- A satellite's solar wing unfolds with its hinges kept in step by wire loops. This part holds one pulley still, on the axis of the first hinge.
- Datum: that hinge axis, seen end-on.
- Fixed side: the edge of a 9.53 mm plate, whose middle is 27.8 mm from the axis. It has two M4 threads, 42 mm to either side.
- Pulley: 70 mm across, with an 8 mm spigot 4 mm long and two M4 clearance holes at radius 9 mm. It must not turn.
- Load: the wire pulls with up to 98 N at 33 mm radius, so 3.2 N m, and pulls the pulley sideways as well.
- It works once, in vacuum, after launch.
- One a year.

What counts here is that the pulley stays put: any turn of it puts the hinges out of step.

So the arm is a short, broad plate of 4.76 mm 6061-T6, cut flat. It is 104 mm long where it lies on the plate's edge, and narrows to 30 mm beyond the axis. The two mounting screws are then 84 mm apart.

The wire's torque and side pull add up to about 6 N m at those screws. With the direct pull, that is about 86 N across each.

The pulley's spigot sits in an 8 mm hole on the hinge axis and centres it. Two M4 screws, threaded straight into the arm at radius 9 mm, stop it turning. The 4.76 mm thickness takes the whole spigot and gives those threads more than one diameter, so there are no nuts on the hinge side.

The model, in CadQuery:

```python
"""Root pulley arm."""

import cadquery as cq

CLEAR = {3: 3.4, 4: 4.5, 5: 5.5, 6: 6.6}
PLATE = 4.76
HINGE_GAP = 10.3
BRACKET_T = 12.7
ROOT_PLATE = 9.53
PULLEY_BOLTS = 9
ROOT_ARM_HOLES = [(-HINGE_GAP - BRACKET_T - ROOT_PLATE / 2, k) for k in (-42, 42)]
CENTRE = [(0, 0)]


def plate(corners, thickness, radius=0, holes=()):
    """A flat piece on z = 0; holes are (diameter, spots)."""
    part = cq.Workplane("XY").polyline(corners).close().extrude(thickness)
    if radius:
        part = part.edges("|Z").fillet(radius)
    for d, spots in holes:
        part = part.faces(">Z").workplane(origin=(0, 0, thickness)).pushPoints(spots).hole(d)
    return part


def pulley_arm(holes, corners):
    """Carries a pulley on a hinge line, at the origin."""
    bolts = [(PULLEY_BOLTS, 0), (-PULLEY_BOLTS, 0)]
    return plate(corners, PLATE, 6, [(CLEAR[4], holes), (4, bolts), (8, CENTRE)])


x = ROOT_ARM_HOLES[0][0]

result = pulley_arm(ROOT_ARM_HOLES, [(17, 15), (17, -15), (x + 8, -52), (x - 9, -52), (x - 9, 52), (x + 8, 52)])
```
